- Clamps a hinge arm's tail on its mounting plate. When loosened it stays in the plate while the arm slides under its head.
- Heights from the cabinet's side: M4 thread in the plate from 8.7 to 11 mm, full only up to 9.8 mm because its mouth is rounded, with free space below it; the arm's tail from 11 to 12 mm.
- The tail has an open slot 4.4 mm wide in a sunk, serrated seat 7.3 mm wide.
- The hinge's worst load lifts the tail with 210 N, and the arm must not creep along the slot.
- Turned with a No. 2 cross-recess bit or a flat blade.
- 3 million a year, in kitchen steam.

The head has to bridge the slot and still fit the sunk seat. At 7.2 mm across it has 0.1 mm to spare in the seat and bears on 1.4 mm of metal each side of the slot. It is 2.6 mm high, with a rounded edge, and holds both the cross recess and a 1 mm slot.

The M4 shank is 6 mm long. Of that, 1 mm passes the arm, 2.3 mm passes the plate's thread, which is full over the lower 1.1 mm, and 2.7 mm stands below. The screw can thus be backed off to free the arm and stay engaged. Its tip remains 6 mm from the wood and is chamfered for starting.

Tightened to 1.2 N m, it clamps with about 1.2 / (0.2 × 0.004) = 1500 N, seven times the lifting load. C10C wire is enough for that: cold headed, thread rolled, nickel plated.

The part in CadQuery (millimetres):

```python
"""Clamp screw. z = 0 is the underside of the head, 12 mm from the cabinet's side; z points away from the cabinet's side."""

import cadquery as cq

CLAMP_D = 4
CLAMP_HEAD_D, CLAMP_HEAD_H, CLAMP_HEAD_R, DRIVER_SLOT = 7.2, 2.6, 1.2, (1, 1)
CLAMP_L = 6
RECESS = (4.4, 1, 1.9, [(1.45, 0), (1.25, 1.9), (0, 2.5)])  # takes a No. 2 bit of ISO 4757 to full depth; straight wings
TICKS = 0.1


def cross(span, width):
    return (
        cq.Sketch()
        .rect(span, width)
        .rect(width, span)
        .regularPolygon(1.5 * width, 4)
        .clean()
    )


span, width, depth, cone = RECESS
r, head = CLAMP_D / 2, CLAMP_HEAD_D / 2

body = (
    cq.Workplane("XZ")
    .moveTo(0, -CLAMP_L)
    .lineTo(r - 0.5, -CLAMP_L)
    .lineTo(r, 0.5 - CLAMP_L)
    .lineTo(r, 0)
    .lineTo(head, 0)
    .lineTo(head, CLAMP_HEAD_H - CLAMP_HEAD_R)
    .tangentArcPoint((head - CLAMP_HEAD_R, CLAMP_HEAD_H), relative=False)
    .polyline([(x, CLAMP_HEAD_H - z) for x, z in cone], includeCurrent=True)
    .close()
    .revolve(360, (0, 0, 0), (0, 1, 0))
)

top = cq.Workplane("XY", origin=(0, 0, CLAMP_HEAD_H))
recess = top.placeSketch(cross(span, width)).extrude(-depth)
ticks = top.polarArray(span / 2 - 0.3, 45, 360, 4).rect(1.6, 0.2).extrude(-TICKS)
slot = top.rect(4 * span, DRIVER_SLOT[0]).extrude(-DRIVER_SLOT[1])

result = body.cut(recess).cut(ticks).cut(slot)
```
